- Catches the hooks of three heater packs and lets them go when pushed from below.
- Datum: centre of a 7.6 mm release hole, on the inner face of the housing's floor, which is 2.5 to 2.6 mm thick.
- Pack hooks: at the centre and about 10.3 mm to each side; they catch 4 to 6 mm above the floor, over the hole.
- Release: the catch must rise about 1.5 mm.
- Floor windows for fastening: 19 mm behind the datum, 3.2 mm long, from 9.3 to 11.55 mm to each side.
- From 6 mm behind the datum, partitions stand 4.0 to 6.3 mm to each side, and a vent between them must stay open.
- Warm air from the heaters; used only when packs are changed.
- 50,000 a year.

One springy moulding does the catching, the return and the fastening. PA6 stands repeated bending better than a glass-filled grade.

A bar 23 mm long spans all three hooks, 4 to 6.2 mm above the floor. Two legs, 4 mm wide and 1.5 mm thick, run back from its ends through the outer bays, so they miss the partitions and leave the vent open. Hooks on the legs snap through the floor windows with 0.45 mm of overhang.

The legs lie flat at the back, then slope up to the bar over 15 mm. Lifting it 1.5 mm strains them by 1.5 × 1.5 × 1.5 / 15² = 1.5% and takes about 9 N with dry nylon.

A 6 mm button under the bar passes the release hole and stands out below the floor. It is hollow, which avoids a thick lump of plastic.

The model, in CadQuery:

```python
"""Hold-down. Its bar catches the heater packs' hooks; the button lifts it.
The origin lies on the floor, midway between the legs' back ends, 29 mm behind the release hole's centre; +y points back"""

import cadquery as cq

DRAFT = 0.55
HOLD_LEG = (7.5, 11.5)
HOLD_HOOK = -10
HOLD_KNEE = -13
HOLD_BAR = (-29, 4)
HOLD_T = 1.5

y, z = HOLD_BAR
inner, outer = HOLD_LEG

leg = (
    cq.Workplane("YZ", origin=(inner, 0, 0))
    .polyline([(0, 0), (HOLD_KNEE, 0), (y + 1, z), (y + 1, z + HOLD_T), (HOLD_KNEE, HOLD_T), (0, HOLD_T)])
    .close()
    .extrude(outer - inner)
)
hook = (
    cq.Workplane("XZ", origin=(outer, HOLD_HOOK, 0))
    .polyline([(-1.4, 0), (0, 0), (0, -2.7), (0.5, -2.7), (-0.3, -4.2), (-1.3, -4.2)])
    .close()
    .extrude(1.4, both=True)
)
side = leg.union(hook)

bar = cq.Workplane("XY", origin=(0, y - 2, z)).box(2 * outer, 3, 2.2, centered=(True, False, False))
boss = cq.Workplane("XY", origin=(0, y, z)).circle(6 / 2).extrude(2.2)

# The button and its pocket narrow downwards by the draft
button = (
    cq.Workplane("XY", origin=(0, y, z))
    .workplane(invert=True)
    .circle(6 / 2)
    .extrude(z + 4, taper=DRAFT)
)
pocket = (
    cq.Workplane("XY", origin=(0, y, z + 2.2))
    .workplane(invert=True)
    .circle(3.4 / 2)
    .extrude(z + 2.2 + 2.6, taper=DRAFT)
)

hold = bar.union(side).union(side.mirror("YZ")).union(boss).union(button).cut(pocket)

result = hold
```
